Water goes into a cleaning robot's tank through a hole in its lid, and this part closes it. The user opens it with wet fingers, perhaps every day.

Measure from the floor of a recess in the lid. The hole is 14 mm across and 2.1 mm deep, and opens into the tank. The recess round it is 1.7 mm deep and 10.2 mm in radius. On one side it runs out to a rounded end of 4.2 mm radius, centred 16 mm from the hole. The tank slides in under a deck only 0.6 mm above the lid, so nothing may stand up.

A pump slowly draws the water out, and air has to replace it. The tank gets tilted when it is carried to the sink. Plan on 100,000 a year.

A soft plug can seal a plain moulded hole without a thread or a separate ring, so this one is silicone, pressed in a simple two-part mould.

Its hollow skirt is 14.6 mm across in the 14 mm hole, and 5 mm deep. Being hollow, it gives easily under a finger. A bead of 15.4 mm begins 2.2 mm down, just past the hole's lower edge, and snaps out behind it. Below the bead the skirt tapers to find the hole.

The flange is 1.5 mm thick in a 1.7 mm recess, so it lies 0.2 mm below the lid's surface and can't catch on the deck. A tab reaches 15 mm from the middle and leaves about 5 mm of open recess beyond it for a fingertip.

A 1.3 mm hole through the flange lets air in as the pump draws. A few drops may escape there when a full tank is tilted; I accept that to avoid a valve.

The model, in build123d:

```python
"""Filler plug. A bead holds it in the lid, a tab pulls it out, and a pinhole lets air into the tank."""

import math
from build123d import *

DRAFT = 0.55
O = (0, 0)


def polar(r, angle, at=O):
    return at[0] + r * math.cos(math.radians(angle)), at[1] + r * math.sin(math.radians(angle))


def outline(points, r=0):
    with BuildSketch() as sketch:
        Polygon(*points, align=None)
        if r:
            fillet(sketch.vertices(), r)
    return sketch.sketch


def disc(d, *places):
    with BuildSketch() as sketch:
        with Locations(*(places or [O])):
            Circle(d / 2)
    return sketch.sketch


def hull(*circles):
    """Circles (centre, radius), given anticlockwise, and the tangents between them."""
    corners = []
    for (a, ra), (b, rb) in zip(circles, circles[1:] + circles[:1]):
        normal = math.degrees(math.atan2(b[1] - a[1], b[0] - a[0]) - math.acos((ra - rb) / math.dist(a, b)))
        corners += [polar(ra, normal, a), polar(rb, normal, b)]
    return outline(corners) + [disc(2 * r, at) for at, r in circles]


def prism(shape, z0, z1, draft=DRAFT, on=Plane.XY):
    """The sketch carried from z0 to z1, narrowing by the draft as it goes."""
    solids = []
    for face in shape.faces():
        solid = Solid.extrude(Pos(Z=z0) * face, (0, 0, z1 - z0))
        if draft:
            walls = [wall for wall in solid.faces() if abs(wall.normal_at().Z) < 0.5]
            solid = solid.draft(walls, Plane((0, 0, z0), z_dir=(0, 0, z1 - z0)), draft)
        solids.append(on.location * solid)
    return solids[0] if len(solids) == 1 else Part(solids)


def spun(profile, at=O):
    """The profile (radius, z) turned about an upright axis; a third number blends that corner."""
    section = Face(Wire.make_polygon([(r, 0, z) for r, z, *_ in profile]))
    for r, z, *blend in profile:
        if blend:
            section = section.fillet_2d(blend[0], section.vertices().sort_by_distance((r, 0, z))[:1])
    return Pos(*at) * Solid.revolve(section, 360, Axis.Z)


def pad(shape, z0, z1, draft=DRAFT, on=Plane.XY):
    add(prism(shape, z0, z1, draft, on))


def filler_plan(r, reach, tab):
    return hull((O, r), ((-reach, 0), tab))


with BuildPart() as plug:
    pad(filler_plan(10, 11.5, 3.5) - disc(1.3), 0, 1.5, 0)
    add(spun([(7.3, 0), (7.3, -2.2), (7.7, -2.8), (6.3, -5), (5, -5), (4.9, 0)]))

result = plug.part
```
